Each brush of a pool robot is turned by the wheel beside it, through this part. The wheel has an internal ring of 65 teeth, module 2, 20 degrees, 8 mm wide, and the brush shaft lies 42 mm from the wheel's axis. The shaft's end is 9.8 mm across with two flats, 7 mm apart and 7 mm long. From that end, a fixed bearing's face lies 7.2 mm inboard and the wheel's web 1.5 mm outboard. The torque is 0.4 N m, in both directions, under water with sand about and no grease.

The centre distance settles the tooth count: 65 − 2 × 42 / 2 = 23. At a 23 mm pitch radius, 0.4 N m is only 17 N on a tooth, so moulded acetal is ample, and it runs without grease.

The gear is 7 mm wide, which leaves clearance to both the bearing and the wheel's web. Its teeth are thinned by 0.15 mm for backlash, room for fine grit and moulding tolerance.

Both faces are cored 2 mm deep between hub and rim. The 3 mm web that remains keeps the wall even, so the teeth shrink evenly and stay round.

The bore copies the shaft's two flats, 0.08 mm tight, and is pressed on. The flats carry the torque, and the wheel's web stops the gear if it ever creeps outward.

CAD program (CadQuery, mm):

```python
"""Brush gear. z = 0 is its inboard face, 6.5 mm inboard of the shaft's end; +z points outboard, to the wheel's web."""

import math
import cadquery as cq

MODULE = 2
PRESSURE = 20
BACKLASH = 0.3
GEAR_W = 7
BRUSH_GEAR_Z = 23
SHAFT_FLATS = (7, 7)
OUTER_JOURNAL = (9.8, 20)


def polar(radius, degrees):
    return radius * math.cos(math.radians(degrees)), radius * math.sin(math.radians(degrees))


def turned(points):
    """Revolves a section of (radius, z) about Z."""
    return cq.Workplane("XZ").polyline(points).close().revolve(360, (0, 0, 0), (0, 1, 0))


def involute_gear(teeth, width, tip=1, root=1.25, play=-BACKLASH / 2):
    """Involute teeth, one of them on +x. tip and root are in modules; play is added to each tooth's thickness."""
    pitch = MODULE * teeth / 2
    base, r1, r0 = pitch * math.cos(math.radians(PRESSURE)), pitch + tip * MODULE, pitch - root * MODULE

    def half(r):
        unwound = [math.tan(a) - a for a in (math.acos(base / pitch), math.acos(base / r))]
        return math.degrees((math.pi * MODULE / 2 + play) / (2 * pitch) + unwound[0] - unwound[1])

    start = base + 0.05
    middle = 0.6 * start + 0.4 * r1
    profile = cq.Workplane("XY").moveTo(*polar(r0, -half(start)))
    for k in range(teeth):
        angle = 360 * k / teeth
        profile = (
            profile
            .lineTo(*polar(start, angle - half(start)))
            .threePointArc(polar(middle, angle - half(middle)), polar(r1, angle - half(r1)))
            .lineTo(*polar(r1, angle + half(r1)))
            .threePointArc(polar(middle, angle + half(middle)), polar(start, angle + half(start)))
            .lineTo(*polar(r0, angle + half(start)))
        )
        if k < teeth - 1:
            profile = profile.lineTo(*polar(r0, angle + 360 / teeth - half(start)))
    return profile.close().extrude(width)


def spur(teeth, hub):
    """A toothed rim on a web, cored from both sides down to the hub."""
    gear = involute_gear(teeth, GEAR_W)
    inner = MODULE * (teeth / 2 - 1.25) - 2.2
    for face, web in ((0, 2), (GEAR_W, GEAR_W - 2)):
        gear = gear.cut(turned([(hub / 2, face), (inner, face), (inner - 0.1, web), (hub / 2 + 0.1, web)]))
    return gear


bore = (
    cq.Workplane("XY")
    .circle((OUTER_JOURNAL[0] - 0.08) / 2)
    .extrude(GEAR_W)
    .intersect(cq.Workplane("XY").rect(SHAFT_FLATS[0] - 0.08, 20).extrude(GEAR_W))
)

result = spur(BRUSH_GEAR_Z, 16).cut(bore)
```
